- Covers the point where four power wires leave a servo motor's frame.
- Datum: the frame's flat top, at the middle of the wire row; x across, y rearward.
- M3 threads at (±18.7, -4.5). The flat ends at x = ±24.1 and, in a 0.3 mm chamfer, at y = 10.7; another outlet starts at y = 11.5.
- A foam gasket, 1.5 mm thick, must be squeezed to 1 mm.
- A rubber grommet of 19 x 8 mm passes out through the top. Its 22 x 11 mm lip, 1.5 mm thick, hangs from a ceiling 8 mm high.
- Inside: an earth screw at (9.5, -4), 4.3 mm high, and a lug barrel at (6, 0), 5.5 mm high.
- Splashing water; the frame reaches about 127 °C.
- A pull on the wires reaches it through the lip.
- 3,000 a year.

The cover sits on a hot frame beside live wires, so it is moulded in flame-retardant PBT with 30 % glass. Walls are 2 mm with 1° draft, and the ceiling's inside edges have 0.6 mm radii.

A box of 31 x 20 mm, 9 mm high, leaves 27 x 16 mm inside for the grommet's lip and the earth lug. The lip hangs 1 mm over the lug barrel. The 19 x 8 mm window lets a pull bring the lip up against the ceiling.

The base is 47 x 22 mm and 2.5 mm thick. It stays on the flat at both sides and 0.5 mm clear of the outlet behind. Its rear edge reaches 0.3 mm over the frame's chamfer, so the gasket still has 2.7 mm of its 3 mm width on the flat there. Under each screw a foot of 5.4 mm diameter stands 1 mm down. The screws clamp on these feet, so the gasket is always squeezed by a third and the base does not bow.

The part in CadQuery (millimetres):

```python
"""Lead cover. Origin: the base's underside, 1 mm above the frame's flat, over the middle of the wire row."""

import cadquery as cq

DRAFT = 1
CLEARANCE = {3: 3.4, 4: 4.5, 5: 5.5, 6: 6.6, 8: 9}
GASKET_GAP = 1
COVER_FOOT = 5.4  # round each screw of a cover, so that it clamps solid and the foam is squeezed by a third
SMALL_SCREW = 3
COVER_WALL, COVER_ROUND = 2, 1
LEAD_BASE, LEAD_BASE_THICK, LEAD_BOX, LEAD_BOX_HEIGHT = (47, 22), 2.5, (31, 20), 9
LEAD_CORNER, LEAD_FILLET = 1, 0.6  # inside the box
LEAD_SCREW_X = 18.7
LEAD_SCREW_Y = -4.5
LEAD_GROMMET = (19, 8)
LEAD_SCREWS = [(side * LEAD_SCREW_X, LEAD_SCREW_Y) for side in (-1, 1)]


def rounded_rect(length, width, radius):
    return cq.Sketch().rect(length, width).vertices().fillet(radius)


def lead_room():
    return rounded_rect(*(side - 2 * COVER_WALL for side in LEAD_BOX), LEAD_CORNER)


def lead_hollow():
    return (
        cq.Workplane("XY")
        .placeSketch(lead_room())
        .extrude(LEAD_BOX_HEIGHT - COVER_WALL, taper=DRAFT)
        .faces(">Z")
        .edges()
        .fillet(LEAD_FILLET)
    )


def lead_base():
    return cq.Workplane("XY").placeSketch(rounded_rect(*LEAD_BASE, 2)).extrude(LEAD_BASE_THICK)


grommet = cq.Workplane("XY").placeSketch(rounded_rect(*LEAD_GROMMET, 1.5)).extrude(LEAD_BOX_HEIGHT)
feet = cq.Workplane("XY").pushPoints(LEAD_SCREWS).circle(COVER_FOOT / 2).extrude(-GASKET_GAP)
screw_holes = (
    cq.Workplane("XY", origin=(0, 0, -GASKET_GAP))
    .pushPoints(LEAD_SCREWS)
    .circle(CLEARANCE[SMALL_SCREW] / 2)
    .extrude(GASKET_GAP + LEAD_BOX_HEIGHT)
)

cover = (
    cq.Workplane("XY")
    .placeSketch(rounded_rect(*LEAD_BOX, COVER_WALL))
    .extrude(LEAD_BOX_HEIGHT, taper=DRAFT)
    .faces(">Z")
    .edges()
    .fillet(COVER_ROUND)
    .union(lead_base())
    .cut(lead_hollow())
    .cut(grommet)
    .union(feet)
    .cut(screw_holes)
)

result = cover
```
